- Joins a toy robot's forearm to its upper arm; bends by hand from straight to 90° forward, and holds its pose.
- Datum: elbow axis (x) and the link's middle; y rearward, z up, arm hanging, mm.
- Upper arm: ears at x ±4.15 with 7.4 hubs; between them a post, 5.0 to 5.2 across, and an O-ring 5 x 1.5 for friction. A pocket of radius 7 surrounds the axis. The arm's flat end, 4.5 above the axis and 9 deep to front and rear, is there to stop against.
- Forearm: clamps the link between x ±4. A boss, 4.2 to 4.4 across, passes through at z -22.5, and a pin, 2.2 to 2.4, at z -28.8. Its slot is 9.3 wide in y, above z -19.9.
- Load: 8 N at the fist, 63 below the axis, any direction.
- 400,000 a year, one piece for both arms.

Both stops can come from one flat surface, the end of the upper arm 4.5 mm above the axis. The link is 9 mm deep, so at 90° its front face lies against that flat. When the arm is straight, a heel reaching 7.6 mm rearward meets it instead.

Injection-moulded ABS is strong enough. Between elbow and forearm each side has a pocket that leaves a 1.6 mm web, so the section is an I and the walls stay even. Pushed sideways, it sees 8 x 56 = 450 N mm on about 30 mm³, or 15 MPa.

The round knuckle is 13 mm across in its 14 mm pocket. A counterbore in one face, 7.6 mm across and 1.9 mm deep, holds the O-ring, and the ear's hub closes it. Boss and pin pass through holes of 4.7 and 2.7 mm, so the forearm can't turn on the link. The mould parts through the middle, and every through hole is drafted from both faces. Only the counterbore is straight, over its 1.9 mm of depth.

The model, in CadQuery:

```python
"""Elbow link."""

import cadquery as cq

DRAFT = 1
BOSS_D = 4.2
CORD, SQUEEZE = 1.5, 0.2  # O-ring cord, and the share by which it is squeezed
TRUNNION_D = 5
ELBOW_R = 7
LINK_W = 8
LINK_H = 9
FOREARM_SCREW = (0, -22.5)
LINK_DOWEL = (0, -28.8)


def make_elbow_link():
    half, side_y = LINK_W / 2, LINK_H / 2
    length = 3 - LINK_DOWEL[1]
    bar = (
        cq.Sketch()
        .push([(0, -length / 2)])
        .rect(LINK_H, length)
        .reset()
        .vertices("<Y")
        .fillet(2)
    )
    lug = (
        cq.Sketch()
        .polygon([(0, side_y), (side_y, -2), (7.6, 1.5), (7.6, side_y), (0, side_y)])
        .vertices(cq.selectors.NearestToPointSelector((7.6, 1.5, 0)))
        .fillet(1)
        .reset()
        .vertices(cq.selectors.NearestToPointSelector((7.6, side_y, 0)))
        .fillet(0.5)
    )
    pocket = (
        cq.Sketch()
        .push([(0, (-18.6 - 6.6) / 2)])
        .rect(LINK_H - 2.8, 18.6 - 6.6)
        .reset()
        .vertices()
        .fillet(0.5)
    )

    # One half, drafted from the middle plane outward
    part = (
        cq.Workplane("YZ")
        .circle(ELBOW_R - 0.5)
        .extrude(half, taper=DRAFT)
        .union(cq.Workplane("YZ").placeSketch(bar).extrude(half, taper=DRAFT))
        .union(cq.Workplane("YZ").placeSketch(lug).extrude(half, taper=DRAFT))
    )

    # Pocket and holes, drawn on the outer face and looking inward
    outer = cq.Plane(origin=(half, 0, 0), xDir=(0, -1, 0), normal=(-1, 0, 0))
    part = part.cut(cq.Workplane(outer).placeSketch(pocket).extrude(half - 0.8, taper=2))
    for at, d in (((0, 0), TRUNNION_D + 0.55), (FOREARM_SCREW, BOSS_D + 0.5), (LINK_DOWEL, 2.7)):
        part = part.cut(cq.Workplane(outer).moveTo(*at).circle(d / 2).extrude(half, taper=DRAFT))

    part = part.mirror("YZ", union=True)

    # O-ring seat, on one side only
    seat_d = TRUNNION_D + 0.2 + 2 * CORD * (1 - SQUEEZE)
    return part.cut(cq.Workplane(outer).circle(seat_d / 2).extrude(1.9))


result = make_elbow_link()
```
